A loose gear in a robot's wrist needs a fixed axle. It stands on the flat inner face of an aluminium frame, which is 30 mm thick there; heights count from that face. The gear turns on a 16 mm needle bearing, 16 mm long, without an inner ring. The gear's hubs, 27 mm across, reach from 6.1 to 29.9 mm and rub on whatever bounds them. The teeth push sideways with up to 1,040 N at a height of 19 mm. Speed is up to 5,250 rpm, in oil. The axle must be removable from the gear's side, because the frame's back can't be reached. We build 60 wrists a year.

The needles run straight on the pin, so it must be hard and round. I turn it from 16MnCr5, case-harden it to 60 HRC and grind the race to 16 h5, which is 15.992 to 16.000 mm; the program draws it at 15.99 mm.

A pilot of the same diameter goes 10 mm into the frame and is ground in one holding with the race. A collar of 28 mm, 6 mm thick, stands on the soft aluminium and is the gear's lower thrust face. The race ends at 30 mm, where a hardened washer closes the gap.

One M8 × 60 screw passes through a 9 mm bore into the frame, so everything comes out from the gear's side. Its 18 kN put 46 MPa under the collar. The teeth's 1,040 N × 19 mm change that by about 11 MPa, so the joint stays shut. In the hollow race itself, bending is 1,040 × 13 / 362 = 37 MPa.

The part in CadQuery (millimetres):

```python
"""Idler pin. Case-hardened to 60 HRC and ground h5: the needles run on it, and the idler's hubs between its collar and the washer. The screw's 18 kN put 46 MPa under the collar."""

import cadquery as cq

PLAY = 0.06
IDLER_RACE, IDLER_COLLAR, IDLER_PILOT = (16, 24), (28, 6), 10  # the idler's pin
CLEARANCE = {3: 3.4, 4: 4.5, 5: 5.5, 6: 6.6, 8: 9, 10: 11, 12: 13.5, 16: 17.5, 20: 22, 24: 26}

IDLER_TOP = IDLER_COLLAR[1] + IDLER_RACE[1]
IDLER_BOLT = 8  # its thread goes through the frame, and is set with thread sealant
IDLER_PIN_R = (IDLER_RACE[0] - PLAY / 6) / 2

collar = cq.Workplane("XY").circle(IDLER_COLLAR[0] / 2).extrude(IDLER_COLLAR[1])

pin = (
    cq.Workplane("XY", origin=(0, 0, -IDLER_PILOT))
    .circle(IDLER_PIN_R)
    .extrude(IDLER_PILOT + IDLER_TOP)
    .faces("<Z or >Z")
    .edges()
    .chamfer(0.5)
    .union(collar)
    .faces(">Z")
    .workplane(origin=(0, 0, IDLER_TOP))
    .hole(CLEARANCE[IDLER_BOLT])
)

result = pin
```
